- Joins a servo motor to the grease-filled elbow joint of a robot arm, and seals it. Datum: the motor's flange face, z toward the joint.
- Motor: 60 mm square flange, 50 mm pilot 3 high, four M4 screws on a 70 circle at 45°; 1.3 kg, about 2 N m.
- Joint housing: flat deck at z = 10 in a recess 108 across; bore of 64, 10 deep; four M5 threads on a 94 circle at 0°.
- A hub 31 across turns on the motor's shaft from z = 15 onward.
- No grease may reach the motor's outside or the deck.
- 300 a year.

Everything here is round and concentric, so the part is turned from a 6061-T6 slug, then drilled and tapped. The loads are small; alignment and sealing shape it.

The disc is 106 across and 10 thick, which sets the motor at its distance from the joint. A 50 mm recess takes the motor's pilot. On the other side a spigot of 63.96 enters the 64 bore by 7 mm.

There are two O-ring grooves, each about 1.1 deep: one in the face round the pilot, one round the spigot. Both lie inside the screw circles, so the M4 threads can go right through without leaking.

The centre is opened to 35, because the turning hub overlaps the spigot by 2 mm and needs 2 mm all round. The M5 holes at 47 from the axis lie beside the motor's flats, where a key reaches them.

The part in OpenSCAD (millimetres):

```openscad
// Elbow adapter.

$fn = 192;

FIT = 0.04;  // a pilot's clearance on diameter, off the spigot
LEAD_IN = 0.5;
CLEAR_M5 = 5.5;
SEAL_CORD = 1.5;
SEAL_GROOVE_W = 2;
SEAL_GROOVE_DEPTH = 1.15;

motor_pcd = 70;
motor_screw = 4;
motor_pilot = 50;
MOTOR_PILOT_H = 3;

motor_seal = 54;
port = 64;
adapter_d = 106;
adapter_pcd = 94;
hub_d = 31;

ADAPTER_T = 10;
ADAPTER_SPIGOT = 7;
ADAPTER_SEAL_Z = 13.5;

eps = 0.01;

module bolt_circle(pcd, count, start = 0) {
    for (k = [0 : count - 1])
        rotate(start + 360 * k / count)
            translate([pcd / 2, 0, 0])
                children();
}

module drill(d, depth) {
    translate([0, 0, -eps])
        cylinder(d = d, h = depth + 2 * eps);
}

// A face groove, open downwards at z = 0.
module seal_groove(bore) {
    mid = (bore + SEAL_CORD) / 2;
    rotate_extrude()
        translate([mid - SEAL_GROOVE_W / 2, -eps])
            square([SEAL_GROOVE_W, SEAL_GROOVE_DEPTH + eps]);
}

// Between a motor's flange, at z = 0, and the port of its joint.
module adapter_profile() {
    rim = adapter_d / 2;
    spigot = (port - FIT) / 2;
    pilot = motor_pilot / 2;
    bore = hub_d / 2 + 2;
    top = ADAPTER_T + ADAPTER_SPIGOT;
    root = port / 2 - SEAL_GROOVE_DEPTH;
    z0 = ADAPTER_SEAL_Z - SEAL_GROOVE_W / 2;
    z1 = ADAPTER_SEAL_Z + SEAL_GROOVE_W / 2;

    polygon([
        [pilot, LEAD_IN], [pilot + LEAD_IN, 0],
        [rim - LEAD_IN, 0], [rim, LEAD_IN],
        [rim, ADAPTER_T], [spigot, ADAPTER_T],
        [spigot, z0], [root, z0], [root, z1], [spigot, z1],
        [spigot, top - LEAD_IN], [spigot - LEAD_IN, top],
        [bore, top],
        [bore, MOTOR_PILOT_H + 1], [pilot, MOTOR_PILOT_H + 1]
    ]);
}

module adapter() {
    difference() {
        rotate_extrude() adapter_profile();
        seal_groove(motor_seal);
        bolt_circle(adapter_pcd, 4) drill(CLEAR_M5, ADAPTER_T);
        bolt_circle(motor_pcd, 4, 45) drill(motor_screw, ADAPTER_T);
    }
}

adapter();
```
